Background: a toy robot's shin and boot are one hollow shell round two moving links, in two halves that meet at x = 0. Wanted is the right leg's half that faces the other leg. Here x points to that leg, y to the rear, z up from the floor.

- The sole's top is at z 11.6. Its lugs reach x 14.6 and carry three loose 3 mm pins, which end at x 20, at (y, z) = (−5, 23.5), (10, 17.5) and (−22, 16.3). The pins must stay in, and the shell must stay on the sole.
- The thigh swings about (−5, 73.5). It reaches x 11.8, and a 5 mm stud on it reaches x 16.3. Its front is a drum of 20 mm radius out to x 7.8. No finger may enter there.
- A trim cap, 23.4 mm across, sits at (0, 23.5) on a face at x 24.2, with 3 mm pegs 5.6 mm above and below.
- A trim tab, 4 mm thick, crosses the front seam from z 44 to 56.
- The other leg's mid-plane is 75 mm away.
- A push of 15 N from any side. 100,000 a year.

A closed shell round moving links has to come in halves, and ABS moulded 1.6 mm thick gives a clean white face.

I use the pins as the fastening. Three posts inside have blind 3.25 mm bores that end at x 20.2, so the closed boot traps the pins with 0.2 mm to spare at each end. The pins in turn tie it to the sole's lugs, and no screw is needed from below.

At the knee, a boss with a 5.2 mm bore takes the thigh's stud and starts 0.3 mm from the thigh. The front edge of the opening follows the thigh's drum at 0.6 to 0.9 mm, so that gap stays small as the knee bends. The back is left open for the swing.

This half has the screws' counterbores, at (−15.3, 41) and (25, 18.5), because their heads then face the other leg and hardly show. Two dowels on the seam, at the toe and below the knee, enter the other half where there is no screw. The cap sits on a round pad in a pocket of the flank.

The model, in CadQuery:

```python
"""Right boot inner."""

import math
import cadquery as cq

WALL = 1.6
DRAFT = 1.2
SEAM = 0.2  # gap between a shell and the piece that it holds
LEAN = 3  # degrees, of the edges of an opening where the halves of a mould shut on each other
PILOT, CLEAR, BOSS = 2.1, 2.8, 5.0
HEAD_BORE, TUBE = 5.4, 7.8
SOCKET, HEAD_SEAT = 1.0, 2.6  # from the seam: a boss enters its tube so far, and the screw's head sits there
PEG = 3.0
PLAY = 0.2

Z = cq.Vector(0, 0, 1)

# Outlines and places are (u, v) in the parting plane YZ, and the mould opens along w, which is X.


def sin(angle):
    return math.sin(math.radians(angle))


def cos(angle):
    return math.cos(math.radians(angle))


def tan(angle):
    return math.tan(math.radians(angle))


def polar(radius, angle, about=(0, 0)):
    return about[0] + radius * cos(angle), about[1] + radius * sin(angle)


def oblong(u0, u1, v0, v1):
    return [(u0, v0), (u1, v0), (u1, v1), (u0, v1)]


def inset(outline, by):
    """The outline, moved inward all round."""
    spots = [cq.Vector(*p[:2]) for p in outline]
    hand = math.copysign(1, sum(a.cross(b).z for a, b in zip(spots, spots[1:] + spots[:1])))
    out = []
    for k, p in enumerate(outline):
        a, b = (spots[k] - spots[k - 1]).normalized(), (spots[(k + 1) % len(spots)] - spots[k]).normalized()
        moved = spots[k] + Z.cross(a + b) * (hand * by / (1 + a.dot(b)))
        radius = p[2] if len(p) > 2 else 0
        out.append((moved.x, moved.y, radius and max(radius - math.copysign(1, hand * a.cross(b).z) * by, 0.2)))
    return out


def stroke(path, width):
    """The outline of a groove or rib along a path."""
    spots, left, right = [cq.Vector(*p) for p in path], [], []
    ways = [(b - a).normalized() for a, b in zip(spots, spots[1:])]
    for p, a, b in zip(spots, ways[:1] + ways, ways + ways[-1:]):
        out = Z.cross(a + b) * (width / 2 / (1 + a.dot(b)))
        left.append(((p + out).x, (p + out).y))
        right.append(((p - out).x, (p - out).y))
    return right + left[::-1]


def contour(outline, w):
    spots, corners, edges = [cq.Vector(w, p[0], p[1]) for p in outline], [], []
    for k, p in enumerate(outline):
        a, b = (spots[k - 1] - spots[k]).normalized(), (spots[(k + 1) % len(spots)] - spots[k]).normalized()
        half, radius = math.acos(max(a.dot(b), -1)) / 2, p[2] if len(p) > 2 else 0
        leg, sag = radius / math.tan(half), radius / math.sin(half) - radius
        corners.append((spots[k] + a * leg, spots[k] + (a + b) * (sag / 2 / math.cos(half)), spots[k] + b * leg))
    for this, after in zip(corners, corners[1:] + corners[:1]):
        if (this[0] - this[2]).Length > 1e-6:
            edges.append(cq.Edge.makeThreePointArc(*this))
        if (this[2] - after[0]).Length > 1e-6:
            edges.append(cq.Edge.makeLine(this[2], after[0]))
    return cq.Wire.assembleEdges(edges)


def block(outline, *levels):
    """An outline extruded through levels (w, inset) or (w, another outline): drafts, bevels and steps."""
    wires = [contour(how if isinstance(how, list) else inset(outline, how), w) for w, how in levels]
    return cq.Workplane(obj=cq.Solid.makeLoft(wires, True))


def pad(outline, start, end, draft=DRAFT):
    """An extrusion that has its size at start, and narrows by the draft toward end."""
    return block(outline, (start, 0), (end, abs(end - start) * tan(draft)))


def pin(at, *levels):
    """A round boss or hole through levels (w, diameter)."""
    spots = [(levels[0][0], 0), *((w, d / 2) for w, d in levels), (levels[-1][0], 0)]
    return cq.Workplane("XY", origin=(0, at[0], at[1])).polyline(spots).close().revolve(360, (0, 0, 0), (1, 0, 0))


def post(at, d, start, end, draft=0.6):
    return pin(at, (start, d), (end, d - 2 * abs(end - start) * tan(draft)))


ROUND = (1, 0), (1, 0.175), (0.906, 0.523), (0.523, 0.906), (0, 1.047)  # poles of a quarter ellipse
SQUARE = (1, 0), (1, 0.45), (1, 1), (0.62, 1), (0, 1)  # and of a nearly square corner


def bisect(places, v):
    """How many of the rising places lie at or below v."""
    return sum(p <= v for p in places)


def chords(rows):
    return [math.hypot(b[0] - a[0], max(abs(q - p) for p, q in zip(a[1:4], b[1:4]))) for a, b in zip(rows, rows[1:])]


def faired(rows, count):
    """Rows at even steps, on curves that pass through the given ones and never overshoot them."""
    steps = chords(rows)
    run = [0]
    for step in steps:
        run.append(run[-1] + step)
    rates = [[(q - p) / h for p, q in zip(a, b)] for a, b, h in zip(rows, rows[1:], steps)]
    slopes = [rates[0], *([2 * p * q / (p + q) if p * q > 0 else 0 for p, q in zip(a, b)] for a, b in zip(rates, rates[1:])), rates[-1]]
    out = []
    for i in range(count):
        s = i * run[-1] / (count - 1)
        k = min(bisect(run, s), len(steps)) - 1
        t, h = (s - run[k]) / steps[k], steps[k]
        out.append([(1 + 2 * t) * (1 - t) ** 2 * a + t * (1 - t) ** 2 * h * p + t * t * (3 - 2 * t) * b + t * t * (t - 1) * h * q for a, b, p, q in zip(rows[k], rows[k + 1], slopes[k], slopes[k + 1])])
    return out


def sunk(rows, wall, open_start):
    """The rows that lie one wall inside the given ones, or outside if the wall is negative."""
    places, reach, pick = [r[0] for r in rows], abs(wall), min if wall > 0 else max
    first, last = places[0] + (0 if open_start else wall if wall > 0 else 0.8 * wall), places[-1] - (wall if wall > 0 else 0.8 * wall)
    out = []
    for v in (first + (last - first) * (1 - cos(k * 1.5)) / 2 for k in range(121)):
        near = [(r, math.copysign(math.sqrt(max(wall**2 - (r[0] - v) ** 2, 0)), wall)) for r in rows[bisect(places, v - reach) : bisect(places, v + reach)]]
        own = rows[min(bisect(places, v), len(rows) - 1)]
        out.append([v, -pick(-r[1] - d for r, d in near), pick(r[2] - d for r, d in near), pick(r[3] - d for r, d in near), *own[4:]])
    return [[out[0][0] - 1, *out[0][1:]], *out] if open_start else out


def arch(p):
    """The even cubic B-spline of nine poles, drawn through its knots."""
    knots = [
        p[0],
        (p[1] * 3 + p[2] * 7 + p[3] * 2) * (1 / 12),
        *((p[k - 1] + p[k] * 4 + p[k + 1]) * (1 / 6) for k in (3, 4, 5)),
        (p[5] * 2 + p[6] * 7 + p[7] * 3) * (1 / 12),
        p[8],
    ]
    ends = [(p[1] - p[0]) * 3, (p[8] - p[7]) * 3]
    return cq.Edge.makeSpline(knots, tangents=ends, parameters=[float(k) for k in range(7)], scale=False)


def skin(rows, wall=0.0, open_start=False, count=15):
    """Half a sculpted body, lofted along v through rows (v, u0, u1, height, fullness): fullness 0 is an ellipse and 1 nearly square, and may be a pair for the two flanks.
    With a wall it is the room inside the shell, and with a negative one the face of a raised panel. Flanks and ends have their draft."""
    fine = faired([(*r[:4], *(r[4] if isinstance(r[4], tuple) else (r[4], r[4]))) for r in rows], 900)
    sections = []
    for v, u0, u1, high, *full in faired(sunk(fine, wall, open_start) if wall else fine, count):
        shear = tan(DRAFT) * (1 - 2 * (v - rows[0][0]) / (rows[-1][0] - rows[0][0]))
        quarters = [[(way * (a + f * (c - a)), high * (b + f * (d - b))) for (a, b), (c, d) in zip(ROUND, SQUARE)] for way, f in zip((-1, 1), full)]
        crest = (0, (quarters[0][-1][1] + quarters[1][-1][1]) / 2)
        poles = [cq.Vector(w, (u0 + u1) / 2 + a * ((u1 - u0) / 2 - w * tan(DRAFT)), v + w * shear) for a, w in (*quarters[0][:-1], crest, *quarters[1][-2::-1])]
        sections.append(cq.Wire.assembleEdges([arch(poles), cq.Edge.makeLine(poles[-1], poles[0])]))
    faces = sorted(cq.Solid.makeLoft(sections).Faces(), key=lambda f: f.Center().x)
    flat = cq.Face.makeFromWires(faces[0].outerWire())
    return cq.Workplane(obj=cq.Solid.makeSolid(cq.Shell.makeShell([flat, *faces[1:]])))


def column(at, d, start, end):
    """A post that thickens toward the wall. A place (u, v, angle) is joined fully to the side wall that lies at this angle."""
    if len(at) == 2:
        return post(at, d, start, end, -0.55)
    u, v, angle = at
    outline = [(-d / 2, -d / 2, d / 2), (d + 3, -d / 2, 0), (d + 3, d / 2, 0), (-d / 2, d / 2, d / 2)]
    turned = [(u + a * cos(angle) - b * sin(angle), v + a * sin(angle) + b * cos(angle), r) for a, b, r in outline]
    return pad(turned, start, end, -0.55)


def boss(at, d, bore, start, end):
    """A boss with a cored hole, drafted from its free end at start."""
    return column(at, d, start, end).cut(post(at, bore, start, end, 0.55))


def dowel(at, end=3):
    """A peg of one half that enters a boss of the other."""
    return pin(at, (0, PILOT - 0.06), (0.4 - end, PILOT - 0.16), (-end, PILOT - 0.7))


def counterbore(at, reach=45):
    return pin(at, (0, BOSS + PLAY), (SOCKET, BOSS + PLAY), (SOCKET, CLEAR), (HEAD_SEAT, CLEAR), (HEAD_SEAT, HEAD_BORE), (reach, HEAD_BORE + 2 * reach * tan(0.6)))


def notch(outline, depth):
    """An opening in the seam that has this outline at its end, and leaning edges."""
    return pad(outline, depth, 0, -LEAN)


HIP_Z = 118
CRANK_Z = 105.5
DRIVE_Y, GUIDE_Y, GUIDE_DROP = -5, 10, 6  # the drive link's pins lie ahead of the body's weight, and the guide link's behind it and lower
PIN_D = 3
KNEE_Z = 73.5
ANKLE_Z = 23.5
KNEE_AT = DRIVE_Y, KNEE_Z
TONGUE_HALF = 11.8
KNEECAP_R, KNEECAP_HALF, KNEECAP_GAP = 20, 7.8, 0.6  # the thigh is round about the knee behind the shin's guard, so that no gap opens for a finger
KNEE_STUD_D = 5
SOLE_Z = 3.5, 11.6
BOOT_ROWS = (
    (SOLE_Z[1] + 0.1, -62.3, 35, 29, (0.38, 0.5)), (14, -61.5, 34.7, 28.5, (0.36, 0.5)), (18, -57.5, 34, 27, (0.3, 0.45)), (23, -48.5, 33, 25.3, (0.24, 0.4)), (28, -37, 32, 24.8, (0.2, 0.33)), (33, -29.7, 31, 25.5, (0.2, 0.27)),
    (40, -27.5, 30, 26.7, 0.22), (48, -27.2, 29, 26.5, 0.22), (55, -27, 28, 25.2, 0.22), (62, -26.5, 26.5, 22.7, 0.25), (68, -26, 25.3, 19.7, 0.3), (76, -24.7, 24, 17.5, 0.4),
)
CALF_PANELS = (0.7, [(-19, 46), (-15, 37.5), (-3, 37.5), (14, 44), (36, 34), (36, 62), (-14.5, 62)]), (1.4, [(-16, 52), (-5, 48.5), (14, 53), (37, 44.5), (37, 64), (-12, 64)])
WELT = [(-68, 12.9), (-31, 12.9), (-22, 18), (-15, 28)], [(15, 23), (38, 23)]
INSTEP, INSTEP_HALF = (-45, -28, 20, 31.5), (8.5, 11.5)  # half widths at the toe's end and at the shin
KNEE_GUARD, KNEE_GUARD_HALF = [(-27.7, 58), (-21.4, 58), (-21.4, 86.5), (-23.8, 86.5), (-27.7, 78.5)], 9.5
KNEE_EAR_D, KNEE_EAR = 16, (TONGUE_HALF + 0.3, 21.3)
KNEE_MOUTH = [(-18.8, 64.2), (17, 64.2), (19, 66), (30, 66), (30, 84), (-18.8, 84)]
BOOT_SCREWS, BOOT_PEGS = ((-15.3, 41), (25, 18.5, 0)), ((-44, 17.5, 115), (-20, 61, 180))
CAP_D = 23.4
CAP_SEAT = 24.2
CAP_POCKET = [(-CAP_D / 2 - SEAM, 5), (CAP_D / 2 + SEAM, 5), (CAP_D / 2 + SEAM, ANKLE_Z + CAP_D / 2 + SEAM, 11.5), (-CAP_D / 2 - SEAM, ANKLE_Z + CAP_D / 2 + SEAM, 11.5)]
CAP_PEGS = (0, -5.6), (0, 5.6)
KNEE_TAB = 44, 56
LUG_X = 13, 14.6
ROLLER_Y = (-28, 26.5)
ROLLER_D = 12
PAWL_ARM = math.hypot(GUIDE_Y, HIP_Z - GUIDE_DROP - CRANK_Z)  # from a ratchet's axis to its pawl's
ROLLER_PAWL_ANGLE = 60
FOOT_PINS = (DRIVE_Y, ANKLE_Z), (GUIDE_Y, ANKLE_Z - GUIDE_DROP), polar(PAWL_ARM, ROLLER_PAWL_ANGLE, (ROLLER_Y[0], ROLLER_D / 2))
FOOT_PIN_L = 40


def knee_ear(wall):
    return pin(KNEE_AT, (0 if wall else KNEE_EAR[0], KNEE_EAR_D + 0.3 - 2 * wall), (KNEE_EAR[1] - 3 - wall / 4, KNEE_EAR_D - 2 * wall - 0.1), (KNEE_EAR[1] - 1 - wall * 0.7, KNEE_EAR_D - 2.2 - wall * 1.5), (KNEE_EAR[1] - wall, KNEE_EAR_D - 6 - wall / 2))


def boot_form(wall=0.0):
    form = (
        skin(BOOT_ROWS, wall, bool(wall), 19)
        .union(knee_ear(wall))
        .cut(pad(inset(CAP_POCKET, -wall), CAP_SEAT - wall, 33, -0.6))
    )
    if not wall:
        form = form.union(block(KNEE_GUARD, (0, 0), (KNEE_GUARD_HALF - 1, 0.15), (KNEE_GUARD_HALF, 1)))
    return form


def boot_notches():
    """Openings in the seam for the thigh, its kneecap and the knee plate's tab."""
    kneecap = post(KNEE_AT, 2 * (KNEECAP_R + KNEECAP_GAP - 0.1), KNEECAP_HALF + 0.3, 0, -LEAN).intersect(notch(oblong(-30, -10, KNEE_MOUTH[0][1] + 0.5, 88), 10))
    return notch(KNEE_MOUTH, KNEE_EAR[0]), kneecap, pad(oblong(-29, -24, KNEE_TAB[0] - 0.05, KNEE_TAB[1] + 0.05), 0, 2.1)


def boot_outside():
    outside = boot_form()
    for high, outline in CALF_PANELS:
        outside = outside.union(skin(BOOT_ROWS, -high).intersect(pad(outline, 0, 32, 0.7)))
    welt = skin(BOOT_ROWS, -0.8)
    for path in WELT:
        outside = outside.union(welt.intersect(pad(stroke(path, 2), 0, 32, 0.7)))
    instep = block(oblong(*INSTEP), (0, 0), (INSTEP_HALF[0], 0.1), (INSTEP_HALF[1], inset(oblong(INSTEP[1] - 3, *INSTEP[1:]), 0.15)))
    outside = outside.union(skin(BOOT_ROWS, -1.1).intersect(instep))
    return outside.union(post((0, ANKLE_Z), CAP_D - 1.4, 15, CAP_SEAT))


def boot_room():
    room = boot_form(WALL)
    for p in FOOT_PINS:
        room = room.cut(post(p, PIN_D + 2.6, LUG_X[1] + 0.3, 32, -0.55))
    for p in FOOT_PINS:
        room = room.union(post(p, PIN_D + 0.25, LUG_X[1], FOOT_PIN_L / 2 + 0.2))
    for p in BOOT_PEGS:
        room = room.cut(column(p, 3.4, 0, 30))
    room = room.cut(boss(KNEE_AT, KNEE_STUD_D + 2.8, KNEE_STUD_D + PLAY, KNEE_EAR[0], 24))
    for p in BOOT_SCREWS:
        room = room.cut(column(p, TUBE, 0, 40))
    return room


# A half shell with the counterbores that the screws' heads sit in.
boot = boot_outside().cut(boot_room())
for p in BOOT_SCREWS:
    boot = boot.cut(counterbore(p))

for opening in boot_notches():
    boot = boot.cut(opening)
for u, v in CAP_PEGS:
    boot = boot.cut(post((u, ANKLE_Z + v), PEG + 0.1, 18, 30, 0))

for p in BOOT_PEGS:
    boot = boot.union(dowel(p))

result = boot
```
